Eight contacts of a modular plug have to be driven down together by this part of a hand crimper. The contacts are at 1.02 mm pitch in slots 0.56 mm wide, and must end 6.02 mm above the plug's underside.

Datum: plug's centre line, at the drive pin's height when closed; y up, x to the hand. The plug's underside is at y = −21.7 mm. Under load, play and flex leave the 3.9 mm pin 0.3 mm higher than that. The pin swings from x = +0.6 mm closed to −2.5 mm open, rising 3.6 mm. The guide is 7.50 × 2.62 mm, from y = −13.3 to −6.2 mm, and keeps the motion straight. Above it the room is 2.7 mm thick, and another punch begins at x = +7.3 mm.

In a jam it carries 1,600 N. 50,000 a year; 100 crimps a day.

Height comes first. The edge must lie at −21.7 + 6.02 = −15.68 mm under load, and the pin then sits 0.3 mm high, so the comb is made 0.3 mm longer, to −15.98 mm.

Eight ribs, 0.32 mm wide, have 0.12 mm a side in the plug's slots. They are only 1.2 mm long, to stay stiff. A jam gives each 200 N on 0.32 × 2.5 mm, or 250 MPa, which hardened C45 carries.

Ribs this fine can't be blanked. The 2.5 mm blank is slit with a saw, seven cuts of 0.7 mm, then hardened. The flanks are then ground to a 7.46 mm neck, which runs in the guide with 0.04 mm of play.

A 7.6 × 4 mm cross slot takes up the pin's sideways swing. The head is 13.8 mm wide and centred on that slot, not on the neck, which leaves 3.1 mm of metal at both ends. Its shoulders stay 0.5 mm above the guide, so they never set the height.

CAD program (OpenSCAD, mm):

```openscad
// 8P comb.

$fn = 96;

PLAY = 0.1;  // comes off the pins
PIN_D = 4;
FLOOR = -7.5;
CONTACT_PITCH = 1.02;  // the ribs enter slots 0.56 wide
RIB_GAP = 0.7;
RIB_HEIGHT = 1.2;
CRIMP_HEIGHT = 6.02;
TAKE_UP = 0.3;  // what the pins' play and the arms give away under a crimp
PIN_Y = 14.2;
SLOT = 7.6;
SLOT_X = -1.1;
SLOT_Y = PLAY / 2;  // the pin lies on the slot's loaded flank
COMB_T = 2.5;

poles = 8;
eps = 0.01;

// heights are from the pin's height
neck = poles * CONTACT_PITCH - RIB_GAP;
head = 6.9;  // the head's half width and top
top = 5.2;
shoulder = 8.5 - PIN_Y;
tip = FLOOR + CRIMP_HEIGHT - TAKE_UP - PIN_Y;

// Its head is centred on the slot and stays clear of the guide
module head_profile(r_top = 2.5, r_bottom = 1) {
    translate([SLOT_X, 0])
        hull()
            for (side = [-1, 1]) {
                translate([side * (head - r_top), top - r_top])
                    circle(r = r_top);
                translate([side * (head - r_bottom), shoulder + r_bottom])
                    circle(r = r_bottom);
            }
}

module neck_profile() {
    translate([-neck / 2, tip])
        square([neck, shoulder - tip + eps]);
}

module slot_profile() {
    translate([SLOT_X, SLOT_Y])
        hull()
            for (side = [-1, 1])
                translate([side * (SLOT - PIN_D) / 2, 0])
                    circle(d = PIN_D);
}

module comb() {
    linear_extrude(COMB_T)
        difference() {
            // throat
            offset(r = -0.5) offset(delta = 0.5)
                union() {
                    head_profile();
                    neck_profile();
                }

            slot_profile();

            // saw cuts between the ribs
            for (i = [0 : poles - 2])
                translate([(i - (poles - 2) / 2) * CONTACT_PITCH, tip])
                    square([RIB_GAP, 2 * RIB_HEIGHT], center = true);
        }
}

comb();
```
